Design the lower case of a small bench pump drive, 20 a year, for an indoor laboratory. Measure from the middle of the floor's front edge: x right, y back, z up. A pump head outside and a motor housing inside clamp the front wall between them, with four M5 screws on a 47.14 mm square round a 26 mm spigot at z 54.5. With the motor they weigh about 2 kg. M4 screws hold the floor to a shelf at x ±42, y 65 and 170. A hood with no rear of its own slips over from behind; the underside of its top is at z 154.5 and starts at y 44. Its sides are 117 mm apart inside, reach down to z 66, and take M3 screws at z 73, y 35 and 165. An 80 × 44 mm stick-on keypad should face a standing user, and its plug passes behind it. A 12 mm socket goes in the rear at z 40, and a 5 mm lead enters the front at x -46, z 30.

Floor, front, sides and rear come from one laser-cut blank of 1.5 mm 5052, so there is nothing to weld and the holes keep their places. The bends have an inside radius of 1.5 mm, which this alloy takes.

The front rises 110 mm and then leans back at 45° for a 58 mm flat, which holds the 44 mm keypad. An 18 × 8 mm slot behind the keypad passes its plug. The front sheet needs no rib, as it is clamped between two thick metal parts just where the 2 kg hang. Its 26.3 mm hole clears the spigot.

The sides are 116 mm apart outside and stop at 80 mm. That overlaps the hood by 14 mm, with the screws in the middle of the overlap. Their 4.2 mm holes take pressed-in M3 nuts and stay free of powder coat. The lead's hole has two flats, so that its bushing can't turn.

The hood needs that 1 mm to slip over the sides. At 117 mm outside, with about 0.08 mm of powder coat on each of the four faces, it would be 0.3 mm tight. The bends can also put each of the two widths off by 0.3 mm. Together that takes 0.9 mm, so even the tightest pair still slides, and the screws draw the hood's sides in.

The model, in CadQuery:

```python
"""Pump chassis. Floor, sides, rear, and the front with its sloping keypad face, from one blank."""

import math
import cadquery as cq

SHEET = 1.5
BUSHING_D = 10
BUSHING_FLATS = 9
NEMA23_PITCH = 47.14
SHELF_Z = 360
PUMP_Z = 416
CASE_W, CASE_D, CASE_H, CASE_KNEE, CASE_SLOPE, CASE_SIDE = 120, 200, 156, 110, 58, 80
CASE_Z = SHELF_Z + SHEET
CASE_SCREWS = [(x, y) for x in (-42, 42) for y in (65, 170)]
HOOD_SCREWS = (35, 165)
HOOD_SCREW_Z = 73
HOOD_GAP = 0.5  # on each side, for powder coat and what the bends are off
CLEAR = {3: 3.4, 4: 4.5, 5: 5.5, 6: 6.6, 8: 9}
CLINCH = {3: (4.2, 6.3, 1.5), 4: (5.4, 7.9, 2)}  # self-clinching nuts: hole, body and its height
BEARINGS = {"6000": (10, 26, 8), "608": (8, 22, 7), "688": (8, 16, 5)}


def polar(radius, degrees):
    return radius * math.cos(math.radians(degrees)), radius * math.sin(math.radians(degrees))


def bushing_hole(point):
    """For a strain relief bushing; the two flats keep the lead from twisting."""
    plane = cq.Workplane("XZ", origin=point)
    flats = plane.rect(BUSHING_D, BUSHING_FLATS).extrude(-SHEET)
    return plane.circle(BUSHING_D / 2).extrude(-SHEET).intersect(flats)


CASE_SOCKET_Z, CASE_LEAD = 40, (-46, 0, 30)

t, x = SHEET, CASE_W / 2 - 3 * SHEET - HOOD_GAP
knee_y, knee_z = polar(t, 135)

# Floor, rear, front and keypad face
strip = (
    cq.Workplane("YZ")
    .moveTo(2 * t, 0)
    .lineTo(CASE_D - 2 * t, 0)
    .tangentArcPoint((CASE_D, 2 * t), relative=False)
    .lineTo(CASE_D, CASE_H - 2 * t)
    .lineTo(CASE_D - t, CASE_H - 2 * t)
    .lineTo(CASE_D - t, 2 * t)
    .tangentArcPoint((CASE_D - 2 * t, t), relative=False)
    .lineTo(2 * t, t)
    .tangentArcPoint((t, 2 * t), relative=False)
    .lineTo(t, CASE_KNEE)
    .tangentArcPoint((2 * t + knee_y, CASE_KNEE + knee_z), relative=False)
    .polarLine(CASE_SLOPE, 45)
    .polarLine(t, 135)
    .polarLine(CASE_SLOPE, 225)
    .tangentArcPoint((0, CASE_KNEE), relative=False)
    .lineTo(0, 2 * t)
    .tangentArcPoint((2 * t, 0), relative=False)
    .close()
    .extrude(x, both=True)
)

# Floor and sides
sides = (
    cq.Workplane("XZ", origin=(0, 2 * t, 0))
    .moveTo(-x, 0)
    .lineTo(x, 0)
    .tangentArcPoint((x + 2 * t, 2 * t), relative=False)
    .lineTo(x + 2 * t, CASE_SIDE)
    .lineTo(x + t, CASE_SIDE)
    .lineTo(x + t, 2 * t)
    .tangentArcPoint((x, t), relative=False)
    .lineTo(-x, t)
    .tangentArcPoint((-x - t, 2 * t), relative=False)
    .lineTo(-x - t, CASE_SIDE)
    .lineTo(-x - 2 * t, CASE_SIDE)
    .lineTo(-x - 2 * t, 2 * t)
    .tangentArcPoint((-x, 0), relative=False)
    .close()
    .extrude(-(CASE_D - 4 * t))
)

case_holes = cq.Workplane("XY").pushPoints(CASE_SCREWS).circle(CLEAR[4] / 2).extrude(t)
hood_holes = (
    cq.Workplane("YZ")
    .pushPoints([(y, HOOD_SCREW_Z) for y in HOOD_SCREWS])
    .circle(CLINCH[3][0] / 2)
    .extrude(CASE_W / 2, both=True)
)
pump = cq.Workplane("XZ", origin=(0, 0, PUMP_Z - CASE_Z))
bearing_hole = pump.circle((BEARINGS["6000"][1] + 0.3) / 2).extrude(-t)
motor_holes = pump.rarray(NEMA23_PITCH, NEMA23_PITCH, 2, 2).circle(CLEAR[5] / 2).extrude(-t)
socket_hole = cq.Workplane("XZ", origin=(0, CASE_D, CASE_SOCKET_Z)).circle(12.2 / 2).extrude(t)

# for the keypad's tail and its plug
keypad_slot = (
    cq.Workplane("XY", origin=(0, 2 * t, CASE_KNEE))
    .transformed(rotate=(45, 0, 0))
    .transformed(offset=(0, CASE_SLOPE / 2, 2 * t))
    .slot2D(18, 8)
    .extrude(-t)
)

result = (
    strip.union(sides)
    .cut(case_holes)
    .cut(hood_holes)
    .cut(bearing_hole)
    .cut(motor_holes)
    .cut(socket_hole)
    .cut(bushing_hole(CASE_LEAD))
    .cut(keypad_slot)
)
```
